At the top of a robot's column, this shaft carries the two lift chains and takes its drive from a hollow-shaft gearbox hung on one end.
- Datum: midway between the chains, along the shaft.
- Bearings: bore 45 mm, centred at +80 and -80 mm; their outer ends are at 99 mm.
- Two sprockets: bore 45 mm, hubs from -50 to +50 mm, keys 14 x 9 mm.
- Gearbox: bore 42 mm, hub from -117 to -267 mm, key 12 x 8 mm. It is drawn on from its outer end by an M12 screw and a washer.
- Loads: chains up to 8.6 kN downward in all; torque up to 760 N m, either way; up to 3.5 kN across the shaft at -192 mm.
- 60 a year.

Torque and the overhung gearbox size this shaft. At the gearbox bearing the 3.5 kN bends it by 392 N m, which is 44 MPa in 45 mm. In the 42 mm end the keyway leaves a core of 37 mm, and 760 N m twists that to 76 MPa. C45 takes both.

It is turned between chuck and centre in two diameters, each 0.02 mm under its bore so that everything slips on. The step at -117 mm is the gearbox's stop. The thin end finishes 2 mm inside the hub, so the washer clamps the hub and not the shaft.

One 90 mm key seat serves both sprockets, which keeps their teeth in line. The gearbox has a seat of 110 mm. The far end runs 18 mm past its bearing.

CAD program (CadQuery, mm):

```python
"""Head shaft."""

import cadquery as cq


def about(size, middle=0):
    return middle - size / 2, middle + size / 2


KEYS = {14: (5, 5, 3), 19: (6, 6, 3.5), 22: (6, 6, 3.5), 25: (8, 7, 4), 32: (10, 8, 5), 35: (10, 8, 5),
        40: (12, 8, 5), 42: (12, 8, 5), 45: (14, 9, 5.5)}  # DIN 6885, by shaft: width, height, depth in the shaft
FIT = 0.04  # half of it comes off each diameter of the shaft, which slips into its bores
HEAD_PILLOW_BORE = 45  # UCP209
GEARBOX_Y = -192
WORM_BORE = 42
WORM_HUB = 150
SPROCKET_KEY_L, WORM_KEY_L = 90, 110


def key_seat(shaft, length, middle):
    """A DIN 6885 A key that lies along the shaft."""
    width, height, depth = KEYS[shaft]
    return (
        cq.Workplane("YZ", origin=(shaft / 2 - depth, 0, middle))
        .slot2D(length, width, 90)
        .extrude(height)
    )


journal, stub = HEAD_PILLOW_BORE - FIT / 2, WORM_BORE - FIT / 2
end, shoulder = about(WORM_HUB, GEARBOX_Y)

stub_end = (
    cq.Workplane("XY", origin=(0, 0, end + 2))
    .circle(stub / 2)
    .extrude(shoulder - end - 2)
    .edges("<Z")
    .chamfer(1)
)
shaft = (
    cq.Workplane("XY", origin=(0, 0, shoulder))
    .circle(journal / 2)
    .extrude(-2 * shoulder)
    .edges(">Z")
    .chamfer(1)
    .edges("<Z")
    .chamfer(0.3)
    .union(stub_end)
    .cut(key_seat(HEAD_PILLOW_BORE, SPROCKET_KEY_L, 0))
    .cut(key_seat(WORM_BORE, WORM_KEY_L, GEARBOX_Y))
    .cut(cq.Workplane("XY", origin=(0, 0, end)).circle(12 / 2).extrude(34))
)

result = shaft
```
